This rivet is the pivot between a toggle clamp's handle and its link; one sits on each side. Distances are from the mid-plane outwards.
- Handle hub: 7.7 to 10.7 mm, with a 6 mm reamed hole. The rivet is fixed here.
- Spring washer: 10.7 to 11.3 mm, 7.4 mm bore. It pushes the link outwards with about 110 N, and the rivet must hold that gap.
- Link bar: 11.3 to 14.3 mm, with a 7 mm reamed hole. It turns on the rivet.
- A plunger of 5.475 mm radius passes inside the hub. Leave at least 0.5 mm.
- Side load: 665 N between link and hub, both directions.
- Wet wash-down, weekly grease.
- Quantity: 40,000 a year.

The load passes from the link's middle to the hub's middle, 3.6 mm apart, so the rivet must resist 665 × 3.6 = 2,400 N mm of tipping. The 3 mm deep hole alone would see about 300 MPa at its edges and yield. A shoulder outside the hub and a tail rolled over inside it share that moment, provided the rivet is set tight.

The shoulder is 6.92 mm across and 3.6 mm long, which is the link plus the washer's gap, so it sets the washer's force. The shank fills the 6 mm hole when it is swelled in setting. The tail has a 4 mm bore so that it rolls easily. Set, it is 7.5 mm across and 1.2 mm high, and clears the plunger by 1 mm.

The 8.5 mm head stays outside and takes the link's push. It is cold headed in 304, which is ductile enough to roll.

The part in build123d (millimetres):

```python
"""Rear rivet, drawn as set. z = 0 is the head's underside, 14.3 mm from the mid-plane, and +Z points outwards."""

from build123d import *

PLATE = 3
RIVET_HOLE = 6
REAR_HOLE = 7
PIN_PLAY = 0.08
LEAD_IN = 0.3
RIVET_HEAD_D = 8.5
HEAD_HEIGHT = 2
HEAD_R = 0.8
CURL_D, CURL_BORE, CURL_HEIGHT = 7.5, 4, 1.2  # the rolled tails
REAR_HOLLOW = 0.5
WASHER_GAP = 0.6  # each presses the link on its rivet's head with about 110 N; together they drag with about 280 N mm
REAR_STEPS = [(REAR_HOLE - PIN_PLAY, PLATE + WASHER_GAP), (RIVET_HOLE, PLATE)]
head_d = RIVET_HEAD_D
steps = REAR_STEPS
hollow = REAR_HOLLOW

with BuildPart() as part:
    Cylinder(head_d / 2, HEAD_HEIGHT, align=(Align.CENTER, Align.CENTER, Align.MIN))
    fillet(part.edges().sort_by(Axis.Z)[-1], HEAD_R)
    for d, length in steps:
        with BuildSketch(part.faces().sort_by(Axis.Z)[0]):
            Circle(d / 2)
        extrude(amount=length)
    if hollow:
        with BuildSketch(part.faces().sort_by(Axis.Z)[0]):
            Circle(CURL_D / 2)
        extrude(amount=CURL_HEIGHT)
        with Locations(part.faces().sort_by(Axis.Z)[0]):
            Hole(CURL_BORE / 2, CURL_HEIGHT + hollow)
        fillet(part.edges().group_by(Axis.Z)[0], HEAD_R)
    else:
        chamfer(part.edges().sort_by(Axis.Z)[0], LEAD_IN)

result = part.part
```
